This block links the supply, return and suction lines of a helium compressor and holds their soft-sealed valves. Its stand has two M5 screws from below, at x = ±24 mm, y = 0. R1/8 pipe fittings come from above: suction, oil, drain and tank at y = −12, x = −57, −36, −15 and 48; gauge and supply tap at y = 12, x = −36 and −15. A safety valve (supply) and pressure switch (return) are also R1/8. Oil and drain each pass a 5 mm long M5 orifice screw into the suction. A check valve (return to suction) and bypass (supply to return) have M14 × 1 plugs with 17 mm hexagons, and 10.3 mm acetal poppets whose cones seat at 4.75 mm diameter, 29 mm down. An M14 × 1 solenoid valve, supply to return, seals its 9 mm nose 27.5 mm down. Under each M14 part's hexagon lies a 12.5 × 1.5 mm O-ring. Room: x = −72 to 62, y = ±28 mm; pressure reaches 2.4 MPa. Make 300 yearly.

All eleven ports open upward, in two rows that keep the pipes' 21 mm pitch. That passes 17 mm hexagons, 19.6 mm over corners, and lets one milling set-up cut every port and seat.

Three 8 mm galleries run lengthwise: supply and return 8 mm above the bottom, suction at 25 mm. The check valve stands where suction passes over return, so its seat joins them directly. Two 4.5 mm cross-holes take bypass and solenoid gas into the bores under the tank and switch ports, and so to the return. Taper plugs close the five drilled mouths.

The valves set the 46 mm height: 29 mm to the seat, 5 mm of throat, the gallery and 4 mm of floor. Strength doesn't: 2.4 × 4.9/3.1 is only 4 MPa below the plug threads.

Under the oil and drain ports, 5.5 mm of thread holds the orifice screws.

Brass C360 cuts clean threads and narrow seats. Every connection screws in, so no torch comes near the soft seals.

The model, in FreeCAD:

```python
"""Valve block. x = 0 is its left end and z = 0 its underside; the brief's x = 0, midway between the stand's screws, is x = 70 here."""

import FreeCAD as App
import Part
from FreeCAD import Vector

MOUTH, THROAT_D, SEAT_D, SEAT_Z, GUIDE_D = -14, 4.5, 5, 15, 10.5
PORT_THREAD = 14
PORT_TAPPED = 10.5
PORT_DRILLED = 12.5
SEAL_D = 14.9
SEAL_W = 2.2
STEP_Z = 10
STEP_D = 9
STEP_END = 17
BLOCK, BLOCK_AT = (130, 50, 46), (20, 179, 112)
ROW_A, ROW_B, LOW_GALLERY, HIGH_GALLERY, GALLERY_D = -12, 12, 8, 25, 8
PORT_XS = [13 + 21 * k for k in range(6)]
SUCTION_PORT, OIL_PORT, DRAIN_PORT, CHECK_PORT, SWITCH_PORT, TANK_PORT = [(x, ROW_A) for x in PORT_XS]
GAUGE_PORT, TAP_PORT, RELIEF_PORT, BYPASS_PORT, SOLENOID_PORT = [(x, ROW_B) for x in PORT_XS[1:]]
R_THREAD = 9.728
R_CORE = 8.6
R_TAPPED = 9
R_DRILLED = 11.5
STAND_X = 90
STAND_SCREW = 24
BLOCK_THREAD = 10
BLOCK_SCREW_XS = [STAND_X - BLOCK_AT[0] + s * STAND_SCREW for s in (-1, 1)]
JET_THREAD = 5
SOCKET_D = 6.5

UP, DOWN = Vector(0, 0, 1), Vector(0, 0, -1)


def turned(profile):
    """A profile of (diameter, z) revolved."""
    points = [Vector(d / 2, 0, z) for d, z in profile]
    face = Part.Face(Part.makePolygon(points + points[:1]))
    return face.revolve(Vector(0, 0, 0), UP, 360)


def rod(d, depth, at, way):
    return Part.makeCylinder(d / 2, depth, at, way)


def drilled(d, depth, at, way):
    tip = Part.makeCone(d / 2, 0, 0.3 * d, at + way * depth, way)
    return rod(d, depth, at, way).fuse(tip)


LEAD_IN = [(SEAL_D + 0.8, MOUTH), (SEAL_D, MOUTH + 0.4)]  # wider than the O-ring
CAVITY = [*LEAD_IN, (SEAL_D, MOUTH + SEAL_W), (PORT_THREAD, MOUTH + SEAL_W), (PORT_THREAD, MOUTH + PORT_TAPPED),
          (PORT_THREAD - 1, MOUTH + PORT_TAPPED), (PORT_THREAD - 1, MOUTH + PORT_DRILLED), (GUIDE_D, MOUTH + PORT_DRILLED)]
SEAT = [(GUIDE_D, SEAT_Z), (SEAT_D, SEAT_Z), (THROAT_D, SEAT_Z + (SEAT_D - THROAT_D) / 2)]
STEP = [(GUIDE_D, STEP_Z), (STEP_D + 0.8, STEP_Z), (STEP_D, STEP_Z + 0.7), (STEP_D, STEP_END), (THROAT_D, STEP_END)]
POPPET_PORTS, JET_PORTS = [BYPASS_PORT, CHECK_PORT], [OIL_PORT, DRAIN_PORT]
VALVE_PORTS = [*POPPET_PORTS, SOLENOID_PORT]
LOW_PORTS = [SWITCH_PORT, TANK_PORT, RELIEF_PORT, TAP_PORT, GAUGE_PORT]
R_PORTS = {SUCTION_PORT: (SOCKET_D, HIGH_GALLERY), **dict.fromkeys(JET_PORTS, (JET_THREAD, HIGH_GALLERY)),
           **dict.fromkeys(LOW_PORTS, (THROAT_D, LOW_GALLERY))}  # the bore under each, and the gallery that it joins
GALLERIES = [((BLOCK[0], ROW_B, LOW_GALLERY), (-1, 0, 0), GALLERY_D, BLOCK[0] - GAUGE_PORT[0] + 2),  # supply: mouth, way, bore, depth
             ((BLOCK[0], ROW_A, LOW_GALLERY), (-1, 0, 0), GALLERY_D, BLOCK[0] - CHECK_PORT[0] + 3),  # return, under the check valve
             ((0, ROW_A, HIGH_GALLERY), (1, 0, 0), GALLERY_D, CHECK_PORT[0]),                        # suction, into the check valve's bore over its seat
             *[((x, -BLOCK[1] / 2, HIGH_GALLERY), (0, 1, 0), THROAT_D, BLOCK[1] / 2 + ROW_B) for x, _ in (BYPASS_PORT, SOLENOID_PORT)]]

top = BLOCK[2]
throat = top + MOUTH - LOW_GALLERY
block = Part.makeBox(*BLOCK, Vector(0, -BLOCK[1] / 2, 0))
for (x, y), floor in zip(VALVE_PORTS, (SEAT, SEAT, STEP)):
    cavity = turned([(0, MOUTH), *CAVITY, *floor, (THROAT_D, throat), (0, throat)])
    cavity.Placement = App.Placement(Vector(x, y, top + MOUTH), App.Rotation(Vector(1, 0, 0), 180))
    block = block.cut(cavity)
for (x, y), (d, z) in R_PORTS.items():
    at = Vector(x, y, top)
    block = block.cut([rod(R_THREAD, R_TAPPED, at, DOWN), rod(R_CORE, R_DRILLED, at, DOWN), rod(d, top - z, at, DOWN)])
for mouth, way, d, depth in GALLERIES:
    at, way = Vector(*mouth), Vector(*way)
    block = block.cut([rod(R_THREAD, R_TAPPED, at, way), drilled(R_CORE, R_DRILLED - 1, at, way), drilled(d, depth, at, way)])
for x in BLOCK_SCREW_XS:
    at = Vector(x, 0, 0)
    block = block.cut([rod(5, BLOCK_THREAD, at, UP), rod(4.2, BLOCK_THREAD + 3, at, UP)])

result = block.removeSplitter()
Part.show(result)
```
